This is the cabinet wall, on an indoor delivery robot, that the doors sit in. Coordinates are (distance behind the robot's middle, height above the floor).

The cabinet's side profile runs (295, 398), (295, 1237), (−280, 1237), (−325, 1116), (−295, 1045), (−295, 398). A 1.2 mm strip forms front, head and roof along that profile, and its edges have to be joined to your wall, flush. A removable 1.2 mm back panel is held by M4 screws 9.5 mm in from the wall's outer face, at heights 430, 690, 950 and 1210.

The doorway is 496 wide and 714 high, with its sill at 467 and its middle 24 behind the robot's. A separate frame of 55 mm deep angles goes round it inside and carries two leaves of 2.1 kg each. The cabinet floor bears the goods; its sides are turned up 15 mm inside the walls' lower edges, and are welded to them. We need 300 a year.

The wall must join six neighbouring faces and still leave a large hole, so its stiffness has to come from its edges. I fold it from 1.2 mm DC01 with return flanges all round except at the bottom, where the floor brings its own.

The flanges' outer faces lie 1.2 mm inside the profile. Strip and back panel therefore lap over them and end flush with it. The flanges are 14 mm wide, and 16 at the rear, where 5.4 mm holes take pressed-in M4 nuts for the back panel.

At the inner corner under the head, (−295, 1045), two neighbouring flanges would overlap in the flat sheet. Both are cut back there by 8 mm.

The doorway leaves only 22 mm of wall at the rear. The flange makes that strip an angle, and the door frame stiffens it further once welded in. Laser and brake cope with this outline without special tools. The edges are brushed and the wall is powder coated after welding.

The model, in FreeCAD:

```python
"""Door side."""

import FreeCAD as App
import Part
from FreeCAD import Vector
from math import atan2, cos, sin, sqrt

WIDTH = 395
LENGTH = 590
SIDE, END = WIDTH / 2, LENGTH / 2
SKIN = 1.2
SEAM_Z = 398
ROOF_Z = 1237
CHIN, RIDGE, BROW = (-END, 1045), (-END - 30, 1116), (-END + 15, ROOF_Z)
RELIEF = 0.5  # flanges stop this short of a neighbour's bend
EDGE_BREAK, EDGE_RUN = 0.2, 15  # the outer panels' cut edges are brushed off before coating; drawn on runs over this length
CLINCH = {4: (5.4, 7.9, 2), 5: (6.4, 8.7, 2), 6: (8.7, 11, 4)}  # shank, body and height of a self-clinching nut
RETURN = 14
REAR_RETURN = 16
CHIN_RELIEF = (1, 8)
BACK_SCREW_X, BACK_SCREW_ZS = 188, (430, 690, 950, 1210)
DOOR_Y = 24
OPENING = 496
SILL_Z = 467
LINTEL_Z = 1181


def beside(points, by):
    """The corners of a line that runs to the left of the given one, and how far it turns at each."""
    ways = [atan2(b[1] - a[1], b[0] - a[0]) for a, b in zip(points, points[1:])]
    corners, turns = [], []
    for (x, y), before, after in zip(points, ways[:1] + ways, ways + ways[-1:]):
        turn = atan2(sin(after - before), cos(after - before))
        reach, middle = by / cos(turn / 2), before + turn / 2
        corners.append(Vector(x - reach * sin(middle), y + reach * cos(middle), 0))
        turns.append(turn)
    return corners, turns


def folded(width, length):
    """A return flange with its bend, the section in XY and the length along z."""
    inner, outer = SKIN, 2 * SKIN  # bend radii, both about (0, outer)
    a, b = Vector(-SKIN, 0, 0), Vector(0, 0, 0)
    c, d = Vector(outer, outer, 0), Vector(outer, width, 0)
    e, f = Vector(inner, width, 0), Vector(inner, outer, 0)
    g, h = Vector(0, SKIN, 0), Vector(-SKIN, SKIN, 0)
    outer_middle = Vector(outer / sqrt(2), outer - outer / sqrt(2), 0)
    inner_middle = Vector(inner / sqrt(2), outer - inner / sqrt(2), 0)
    curves = [
        Part.LineSegment(a, b),
        Part.Arc(b, outer_middle, c),
        Part.LineSegment(c, d),
        Part.LineSegment(d, e),
        Part.LineSegment(e, f),
        Part.Arc(f, inner_middle, g),
        Part.LineSegment(g, h),
        Part.LineSegment(h, a),
    ]
    return Part.Face(Part.Wire([curve.toShape() for curve in curves])).extrude(Vector(0, 0, length))


def break_edges(part, size):
    """Chamfers a panel's cut edges on both faces. Round holes stay sharp, for their clinch nuts and bushes."""
    round_edges = [edge for face in part.Faces if isinstance(face.Surface, Part.Cylinder) for edge in face.Edges]
    edges = [edge for edge in part.Edges
             if edge.Length > EDGE_RUN and not any(edge.isSame(other) for other in round_edges)]
    return part.makeChamfer(size, edges)


def make_blind_side():
    """The plain wall opposite, of which the door side is the mirror image. x runs back from the robot's middle, y up from the floor, z inward from the outer face.
    Its return flanges lie under the front strip, the roof and the back."""
    corners, turns = beside([(END, SEAM_Z), (END, ROOF_Z), BROW, RIDGE, CHIN, (-END, SEAM_Z)], 3 * SKIN)
    short = [0 if turn == 0 else RELIEF if turn > 0 else CHIN_RELIEF[0] for turn in turns]
    part = Part.Face(Part.makePolygon(corners + corners[:1])).extrude(Vector(0, 0, SKIN))
    for k, width in enumerate((REAR_RETURN, RETURN, RETURN, RETURN, RETURN)):
        start, end = corners[k], corners[k + 1]
        length = (end - start).Length
        way = (end - start) * (1 / length)
        edge = App.Placement(end, App.Rotation(Vector(way.y, -way.x, 0), Vector(0, 0, 1), way * -1)).toMatrix()
        flange = folded(width, length - short[k] - short[k + 1]).translated(Vector(0, 0, short[k + 1]))
        part = part.fuse(flange.transformed(edge))
        for along, turn in ((0, turns[k + 1]), (length, turns[k])):
            if turn < 0:  # at the chin the two flanges would overlap in the flat
                relief = Part.makeBox(SKIN, width, 2 * CHIN_RELIEF[1], Vector(SKIN, 2 * SKIN, along - CHIN_RELIEF[1]))
                part = part.cut(relief.transformed(edge))
    for z in BACK_SCREW_ZS:
        part = part.cut(Part.makeCylinder(CLINCH[4][0] / 2, 3 * SKIN, Vector(END, z, SIDE - BACK_SCREW_X), Vector(-1, 0, 0)))
    return part.removeSplitter()


part = make_blind_side().mirror(Vector(0, 0, 0), Vector(0, 0, 1))
door = Part.makeBox(OPENING, LINTEL_Z - SILL_Z, SKIN, Vector(DOOR_Y - OPENING / 2, SILL_Z, -SKIN))
part = part.cut(door).removeSplitter()

result = break_edges(part, EDGE_BREAK)
Part.show(result)
```
